On each side of a ball screw's bearing pair, a ring 4 mm long passes the lock nut's clamping force and up to 694 N of thrust to the inner ring, and turns with the screw. The journal is 12 mm; the inner ring's face reaches to about 17 mm and the outer ring's starts at 24 mm, and that ring stands still; the ring turns inside a fixed 24 mm bore and should help to keep dirt out of the open bearing. On its other side it meets either the nut or a 15 mm shoulder, a third of which is cut away by the screw's grooves; 3,000 are needed a year.

The bearing face and the bore round the ring ask for two diameters. A 17 mm hub presses on the inner ring alone. One millimetre back, a rim grows to 23 mm and covers the bearing's open side, with 0.5 mm to the fixed bore all round.

The bore is 12.1 mm, so the collar slides over the journal and does not fight the bearings for position. The smallest contact is the grooved shoulder, 41 mm². At 300 MPa it carries 12 kN, which leaves ample room for the nut's clamping force on top of the thrust, so plain C45 needs no hardening.

What matters is that the two faces are parallel, because an error there bends the screw when the nut is tightened. I turn the collar from bar, then grind both faces and blacken it.

The part in CadQuery (millimetres):

```python
"""Collar. Its hub bears on the inner ring, its rim shields the bearing."""

import cadquery as cq

COLLAR_D, COLLAR_HUB, COLLAR_T, COLLAR_STEP, COLLAR_BORE = 23, 17, 4, 1, 12.1

collar = (
    cq.Workplane("XY")
    .circle(COLLAR_HUB / 2)
    .extrude(COLLAR_T)
    .union(
        cq.Workplane("XY", origin=(0, 0, COLLAR_STEP))
        .circle(COLLAR_D / 2)
        .extrude(COLLAR_T - COLLAR_STEP)
    )
    .faces(">Z")
    .workplane(origin=(0, 0, 0))
    .hole(COLLAR_BORE)
)

result = collar
```
